A robot's elbow housing is open at the back so that a drive belt and some plugs can be reached; this cover closes it against welding spatter and dust and comes off for service. Take the forearm's axis at the housing's rear face as datum. The face is 146 mm wide and at its middle runs from 93 mm below the axis to 73 above; its corners are cut by a round of about 97 mm radius, centred 8 below the axis. Cover and gasket keep just inside it, from 91 below to 72 above, with 40 mm corner radii. Its opening is 112 mm wide and runs from 85 below to 58 above. M4 threads lie at (±57, 50) and (±63, −58). A 1 mm rubber gasket with a 6 mm rim and a 13 mm eye round each screw lies between. Leads bow out up to 13 mm behind the face, within 55 mm either side of the axis and no nearer than 15 mm to a screw's axis. The cover bears no load beyond knocks. 200 are made yearly.

The leads need 13 mm of depth, so a flat plate won't do. A domed cover 24 mm deep clears them and lets dust slide off.

At 200 a year a sand pattern is affordable and a die is not. The alloy is A356, and the sides slope inward all the way so the pattern lifts out. The floor is 4 mm thick. At the joint the wall is a little under 6 mm, which matches the gasket's rim and presses it evenly.

Four solid bosses stand in the corners, 24 mm across at the top and tapering to 21.5 at the joint. Each is counterbored 9 mm wide to leave 8 mm under the screw's head, so a short M4 × 16 reaches about 7 mm into the housing and the heads stay below the dome. Only the joint face and the holes are machined. The rest is painted as cast.

CAD program (CadQuery, mm):

```python
"""Elbow rear cover.

The origin is on the forearm's axis at the cover's joint face, 0.8 mm (the squeezed gasket) behind the housing's rear face; x points backward, z up.
ELBOW_BELLY and BACK_TAPS count from the elbow's axis instead, 150 mm below the forearm's axis and 101 ahead of the housing's rear face.
"""

import math
import cadquery as cq

ELBOW_RISE = 150
ELBOW_HALF = 73
ELBOW_BELLY = (77, 57)  # height of the housing's underside at its front end and at its back
BACK_COVER_L, BACK_COVER_GRIP = 24, 8
BACK_TAPS = [(-57, ELBOW_RISE + 50), (57, ELBOW_RISE + 50), (-63, ELBOW_RISE - 58), (63, ELBOW_RISE - 58)]
BACK_HOLES = [(u, v - ELBOW_RISE) for u, v in BACK_TAPS]


def blend(sections):
    """A ruled loft through (level, sketch)."""
    sketches = [sketch.moved(cq.Location(cq.Vector(0, 0, level))) for level, sketch in sections]
    return cq.Workplane("YZ").placeSketch(*sketches).loft(ruled=True)


def back_outline(inset):
    bottom, top = ELBOW_BELLY[1] + 2 - ELBOW_RISE + inset, ELBOW_HALF - 1 - inset
    return (
        cq.Sketch()
        .rect(2 * (ELBOW_HALF - inset), top - bottom)
        .vertices()
        .fillet(40 - inset)
        .reset()
        .moved(cq.Location(cq.Vector(0, (bottom + top) / 2, 0)))
    )


def back_skin():
    return blend([(x, back_outline(inset)) for x, inset in ((0, 0), (6, 1), (13, 5.5), (19, 12.5), (BACK_COVER_L, 22))])


def back_room():
    room = blend([(x, back_outline(inset)) for x, inset in ((-5, 5), (4, 6), (12, 12), (BACK_COVER_L - 4, 24))])
    length = BACK_COVER_L + 6
    boss = cq.Solid.makeCone(
        12, 12 - length * math.tan(math.radians(3)), length, cq.Vector(0, 0, 0), cq.Vector(0, 0, -1)
    )
    bosses = (
        cq.Workplane("YZ", origin=(BACK_COVER_L, 0, 0))
        .pushPoints(BACK_HOLES)
        .eachpoint(lambda loc: boss.moved(loc), True)
    )
    return room.cut(bosses)


def make_elbow_rear_cover():
    return (
        back_skin()
        .cut(back_room())
        .copyWorkplane(cq.Workplane("YZ", origin=(BACK_COVER_L, 0, 0)))
        .pushPoints(BACK_HOLES)
        .cboreHole(4.5, 9, BACK_COVER_L - BACK_COVER_GRIP)
    )


result = make_elbow_rear_cover()
```
